One spring must return a pedal's cleat latch to rest from either direction. The latch is two frames that rock on a common sleeve. x is measured from the latch centre.

- Sleeve: 11.94 mm outside. The spring must not bind on it.
- Free space round the sleeve: x = -6.3 to 6.3 mm. From there out to the inner rings a boss of 7.2 mm radius surrounds the sleeve, its edge rounded 0.6 mm.
- Each end of the wire must lie across one ring of both frames: inner ring x = 9.4 to 12.7, outer ring 12.95 to 16.25, on one side for each end. Shoulders there put the wire's centre at 9.2 mm radius, 18° to each side of a common line.
- A wall stands at x = ±16.5.
- Travel: 16° either way, with no slack at rest.
- Force with the latch open: 100 to 200 N at 18.8 mm radius.
- The cleat passes close by, so keep within 12 mm of the axis.
- Rain and mud; 20,000 a year.

A torsion coil with a leg at each end does both directions: whichever frame turns, it carries one leg while the other frame holds the second.

I use 3.2 mm stainless spring wire of 1,700 MPa. At 3.3 mm pitch, 2.7 turns are 12.2 mm long and fit the space. The coil's 12.4 mm bore closes by about 0.25 mm over 16° and stays larger than the sleeve, though the loaded coil leans against it.

Fitting winds it 13°, so both legs press at rest. The model shows it so wound. The free spring, after presetting, has a 12.6 mm bore and its legs 49° apart instead of 36°, each bent 7° past square so that it lies flat across both rings once wound. At full travel the plain formula gives about 3,700 N mm, or 200 N at 18.8 mm. The legs flex too, so I expect nearer 140 N, to be tested.

Each end leaves the coil on a tangent, turns through a 4.2 mm bend, and runs parallel to the sleeve to x = 15.4, across both rings. The wire is coiled and bent on a former, stress relieved, preset in the winding direction and coated.

The model, in CadQuery:

```python
"""Spring. Drawn on the axis and as fitted, wound 13 degrees from its free shape; under load it leans on the sleeve by about 3 degrees"""

from math import atan, atan2, cos, degrees, pi, radians, sin, sqrt, tan
import cadquery as cq

WIRE_D, COIL_R, COIL_PITCH, LEG_BEND_R = 3.2, 7.8, 3.3, 4.2
LEG_R, LEG_X = 9.2, 15.4
LEG_ANGLE = 18  # to each side of the common line
LEG_REACH = sqrt(LEG_R**2 - COIL_R**2)
COIL_ANGLE = 3 * 360 - 2 * LEG_ANGLE - 2 * degrees(atan2(LEG_REACH, COIL_R))
COIL_L = COIL_PITCH * COIL_ANGLE / 360
COIL_LEAD = degrees(atan(COIL_PITCH / (2 * pi * COIL_R)))


def spring_path():
    """The wire's centre line from the tip at x = -LEG_X: leg, bend, tangent, coil, tangent, bend, leg."""
    tangent = (LEG_REACH - LEG_BEND_R * (1 - sin(radians(COIL_LEAD)))) / cos(radians(COIL_LEAD))
    setback = LEG_BEND_R * tan(radians(45 - COIL_LEAD / 2))
    origin, x_axis, y_axis, z_axis = cq.Vector(), cq.Vector(1, 0, 0), cq.Vector(0, 1, 0), cq.Vector(0, 0, 1)

    helix = cq.Wire.makeHelix(COIL_PITCH, COIL_L, COIL_R, cq.Vector(0, 0, -COIL_L / 2))
    coil = helix.rotate(origin, z_axis, -COIL_ANGLE / 2).Edges()[0]

    def leg_points(start, way, s):
        """The ends of the tangent, the bend and the leg, going out from the coil."""
        run_end = start + way * tangent
        corner = run_end + way * setback
        bend_end = corner + z_axis * (s * setback)
        return run_end, bend_end, cq.Vector(corner.x, corner.y, s * LEG_X)

    start, end = coil.startPoint(), coil.endPoint()
    way = coil.tangentAt(1)
    run_0, bend_0, tip_0 = leg_points(start, coil.tangentAt(0) * -1, -1)
    run_1, bend_1, tip_1 = leg_points(end, way, 1)
    path = cq.Wire.assembleEdges(
        [
            cq.Edge.makeLine(tip_0, bend_0),
            cq.Edge.makeTangentArc(bend_0, z_axis, run_0),
            cq.Edge.makeLine(run_0, start),
            coil,
            cq.Edge.makeLine(end, run_1),
            cq.Edge.makeTangentArc(run_1, way, bend_1),
            cq.Edge.makeLine(bend_1, tip_1),
        ]
    )
    return path.rotate(origin, z_axis, 90).rotate(origin, y_axis, 90)


path = spring_path()
spring = (
    cq.Workplane("YZ", origin=path.startPoint().toTuple())
    .circle(WIRE_D / 2)
    .sweep(path, transition="transformed")
)

result = spring
```
